A carton gripper has two parallel suction bars with a vacuum ejector hanging between them near one end. This part carries the ejector and ties the bars together there. Coordinates: x along the bars, y across, from the middle of the ejector's two mounting threads.

- Bars: flat tops at one level, inner edges at y = ±37.5, M8 threads at (±28, ±67).
- Ejector: 1.1 kg, its middle at x = −40, top level with the bars, M8 threads at (±28, 0).
- Hose fittings, 22 mm across their corners, stand on the bars at (10, ±95), and on the ejector from x = −80 outward.
- Accelerations up to 3 g as the robot swings.
- Weight counts against payload.
- Yearly quantity 200.

Bars and ejector offer their threads at one level, so a flat plate does the job with no bends. I cut it by laser from 6 mm 6061-T6 and tumble the edges.

The fittings on the bars set the width. Their corners reach in to y = ±84, so the plate ends at ±79, 158 mm in all. That still leaves 7.5 mm of metal outside the screw holes. Along the bars it is 90 mm long, well short of the ejector's own fittings.

Six 9 mm holes take M8 screws: four into the bars, two into the ejector. Strength is no issue. The ejector at 3 g plus its weight pulls with 43 N, 12 mm outside the screw at x = −28, which therefore takes 43 × 68 / 56 = 52 N. At the middle of a 134 mm span, on that screw's half of the plate less its hole (36 mm), this gives about 8 MPa. The 6 mm serve to keep the bars level with each other. Corners have a 6 mm radius.

CAD program (build123d, mm):

```python
"""Ejector bridge."""

import math
from build123d import *

LEAD = 0.8  # lead-in chamfers
PITCH = {3: 0.5, 4: 0.7, 5: 0.8, 6: 1, 8: 1.25, 10: 1.5, 12: 1.75, 14: 2, 16: 2, 20: 2.5, 24: 3}
CLEAR = {3: 3.4, 4: 4.5, 5: 5.5, 6: 6.6, 8: 9, 10: 11, 12: 13.5, 14: 15.5, 16: 17.5, 20: 22}
HUB = "hub"  # in an outline: the point is the centre of its radius, not a corner


def grid(xs, ys):
    return [(x, y) for x in xs for y in ys]


def oblong(x0, x1, y0, y1, r):
    return [(x0, y0, r), (x1, y0, r), (x1, y1, r), (x0, y1, r)]


def arcs(corners):
    """An anticlockwise outline as its arcs: centre, radius (negative where hollow), heading in, angle turned."""
    nodes = [(Vector(c[0], c[1]), c[2] if HUB in c else 0) for c in corners]
    headings = [math.atan2((b - a).Y, (b - a).X) - math.asin((rb - ra) / (b - a).length)
                for (a, ra), (b, rb) in zip(nodes, nodes[1:] + nodes[:1])]
    found = []
    for k, ((point, hub), corner) in enumerate(zip(nodes, corners)):
        heading, turn, r = headings[k - 1], (headings[k] - headings[k - 1]) % math.tau, corner[2]
        if not hub:
            turn, r = (turn, r) if turn < math.pi else (turn - math.tau, -r)
            point += Vector(-math.sin(heading + turn / 2), math.cos(heading + turn / 2)) * (r / math.cos(turn / 2))
        found.append((point, r, heading, turn))
    return found


def outline(corners, z=0, inset=0):
    """The sketch of an outline with rounded corners, at height z."""
    runs = [[c + Vector((r - inset) * math.sin(a + t * f), -(r - inset) * math.cos(a + t * f), z) for f in (0, 0.5, 1)]
            for c, r, a, t in arcs(corners)]
    edges = []
    for run, following in zip(runs, runs[1:] + runs[:1]):
        edges += [Edge.make_three_point_arc(*run), Edge.make_line(run[2], following[0])]
    return Face(Wire(edges))


def turned(profile):
    """A profile of (radius, z) revolved about Z."""
    with BuildPart() as form:
        with BuildSketch(Plane.XZ):
            with BuildLine():
                Polyline(*profile, close=True)
            make_face()
        revolve(axis=Axis.Z)
    return form.part


def ring(bore, d, z0, z1):
    return turned([(bore / 2, z0), (d / 2, z0), (d / 2, z1), (bore / 2, z1)])


PORT_THREAD = 1.5  # a grease port is tapped so many diameters deep, and drilled on
WAYS = {"+X": (1, 0, 0), "-X": (-1, 0, 0), "+Y": (0, 1, 0), "-Y": (0, -1, 0), "+Z": (0, 0, 1), "-Z": (0, 0, -1)}


def places(way, level, points):
    """A place at each point of a face, with z out of the face."""
    k = "XYZ".index(way[1])
    return [Plane((*p[:k], level, *p[k:]), WAYS["+Y" if k == 0 else "+X"], WAYS[way]).location for p in points]


def cutter(cut):
    """What one feature takes away, below z = 0 (a face: above it)."""
    if cut.kind == "flat":
        return Solid.make_box(*cut.size, cut.depth, Plane((-cut.size[0] / 2, -cut.size[1] / 2, 0)))
    if cut.kind == "step":  # a flat that runs out from a shoulder: length, width, and the way that the shoulder faces
        long, wide, facing = cut.size
        return Solid.make_box(long, wide, cut.depth, Plane((0, -wide / 2, 0))).rotate(Axis.Z, facing)
    if cut.kind == "spigot":
        return ring(*cut.size, 0, cut.depth)
    if cut.kind == "slot":
        with BuildSketch() as slot:
            SlotOverall(max(cut.size), min(cut.size), rotation=90 * (cut.size[0] < cut.size[1]))
        return Solid.extrude(slot.face(), (0, 0, -cut.depth))
    r, end = cut.size / 2, -cut.depth
    if cut.kind == "spot":
        return Solid.make_cylinder(r, cut.depth)
    if cut.kind == "seat":
        return turned([(0, 0), (r + LEAD, 0), (r, -LEAD), (r, end), (0, end)])
    if cut.kind == "port":
        core, end = r - PITCH[cut.size] / 2, -PORT_THREAD * cut.size
        return turned([(0, 0), (r, 0), (r, end), (core, end), (core, -cut.depth), (0, -cut.depth - 0.6 * core)])
    if cut.kind in ("tap", "pin"):
        core, floor = (r - PITCH[cut.size] / 2, end - 2 * PITCH[cut.size]) if cut.kind == "tap" else (r - 0.1, end - 1)
        return turned([(0, 0), (r, 0), (r, end), (core, end), (core, floor), (0, floor - core * math.tan(math.radians(20)))])
    return turned([(0, 0), (r, 0), (r, end), (0, end)])


def machine(cuts):
    """Takes the faces, seats and holes off the part that is being built."""
    for cut in cuts:
        tool = cutter(cut)
        add([tool.moved(place) for place in places(cut.way, cut.level, cut.points)], mode=Mode.SUBTRACT)


def plate(shape, *holes):
    """The sketch of a flat piece: its outline less (points, a diameter or a window's size)."""
    with BuildSketch() as flat:
        add(shape)
        for points, size in holes:
            with Locations(points):
                if isinstance(size, tuple):
                    RectangleRounded(*size, 3, mode=Mode.SUBTRACT)
                else:
                    Circle(size / 2, mode=Mode.SUBTRACT)
    return flat.face()


def panel(size, r):
    return outline(oblong(-size[0] / 2, size[0] / 2, -size[1] / 2, size[1] / 2, r))


BAR_Y = 95
BAR_WEB = 28
BRIDGE_SIZE = (90, 158)
BRIDGE_T = 6
BRIDGE_PITCH = (-28, 28)
BRIDGE_SCREWS, EJECTOR_SCREWS = grid(BRIDGE_PITCH, (BAR_WEB - BAR_Y, BAR_Y - BAR_WEB)), grid(BRIDGE_PITCH, [0])


def ejector_bridge_flat():
    return plate(panel(BRIDGE_SIZE, 6), (BRIDGE_SCREWS + EJECTOR_SCREWS, CLEAR[8]))


sketch = ejector_bridge_flat()
thickness = BRIDGE_T
cuts = ()

with BuildPart() as piece:
    extrude(sketch, thickness, dir=(0, 0, 1))
    machine(cuts)

result = piece.part
```
